The forearm of a small robot is moved from the shoulder: a servo turns this lever, and a rod takes the motion on.

- Centre distance from servo axis to rod pin: 54 mm.
- Servo horn: a 20 mm disc with four M3 threads on a 14 mm circle. A 6 mm collar stands out of its centre and passes through the lever.
- Rod pin: an M3 screw in a metal sleeve. The sleeve's spigot is 4.9 mm across and 4 mm long, and its foot, 16 mm across, is bonded to the lever.
- Between the horn's face and the next moving plate there is 8 mm, screw heads included.
- Stall torque is 1.08 N m. The rod stands at 30 degrees to the lever at worst and then pulls with 1.08 / 0.027 = 40 N, centred 16 mm off the lever's face.
- Indoor use. One lever a year.

Laser-cut plywood of 4 mm matches the spigot's length. With M3 pan heads of 2.4 mm it fills 6.4 of the 8 mm available.

The outline is a belt round two circles. The eye has a radius of 8.5 mm, so the sleeve's 16 mm foot rests on wood all round; the pin's pull is off the face, and that foot passes the twist on. The hub's radius is 13.5 mm, which leaves 4.9 mm of wood outside the horn screws.

The weakest section is through the axis, where three holes leave a section modulus of 386 mm³. Even the full 1.08 N m gives 2.8 MPa there. The pull's offset, 18 mm from the sheet's middle, bends the thin sheet harder: 40 × cos 30° × 18 = 624 N mm, or 13 MPa beside the foot. Plywood stands that too, but only with its face grain along the lever, so it must be cut that way; across the grain, three-ply of 4 mm may break at some 11 MPa.

The central hole is 6.2 mm and clears the collar; the four 3.2 mm holes take the torque. The pin's hole is 5 mm, for the spigot, so the M3 screw can be tightened on metal without crushing the wood.

CAD program (build123d, mm):

```python
"""Crank."""

from math import acos, atan2, cos, degrees, hypot, radians, sin
from build123d import *

PLY = 4
M3_HOLE = 3.2
M3_BUSH = 5
HORN_SCREW_R = 7
HORN_CENTRE_HOLE = 6.2
TAIL = 54
EYE_R = 8.5
HUB_R = 13.5


def along(point, length, angle, across=0):
    a = radians(angle)
    return point[0] + length * cos(a) - across * sin(a), point[1] + length * sin(a) + across * cos(a)


def cross(radius):
    return [(radius, 0), (0, radius), (-radius, 0), (0, -radius)]


def wrapped(*circles):
    """The face that a belt encloses when it runs anticlockwise round circles (x, y, r); a negative r is a hollow."""
    runs = []
    for (x0, y0, r0), (x1, y1, r1) in zip(circles, circles[1:] + circles[:1]):
        out = degrees(atan2(y1 - y0, x1 - x0) - acos((r0 - r1) / hypot(x1 - x0, y1 - y0)))
        runs.append((along((x0, y0), r0, out), along((x1, y1), r1, out), out))
    edges = []
    for (x, y, r), (_, arrives, first), (leaves, end, last) in zip(circles, runs[-1:] + runs, runs):
        sweep = (last - first) % 360 if r > 0 else -((first - last) % 360)
        edges += [Edge.make_three_point_arc(arrives, along((x, y), r, first + sweep / 2), leaves), Edge.make_line(leaves, end)]
    return Face(Wire(edges))


def holes(points, d):
    with Locations(*points):
        Circle(d / 2, mode=Mode.SUBTRACT)


def horn_holes():
    holes([(0, 0)], HORN_CENTRE_HOLE)
    holes(cross(HORN_SCREW_R), M3_HOLE)


with BuildPart() as crank:
    with BuildSketch():
        add(wrapped((0, 0, HUB_R), (TAIL, 0, EYE_R)))
        horn_holes()
        holes([(TAIL, 0)], M3_BUSH)
    extrude(amount=PLY)

result = crank.part
```
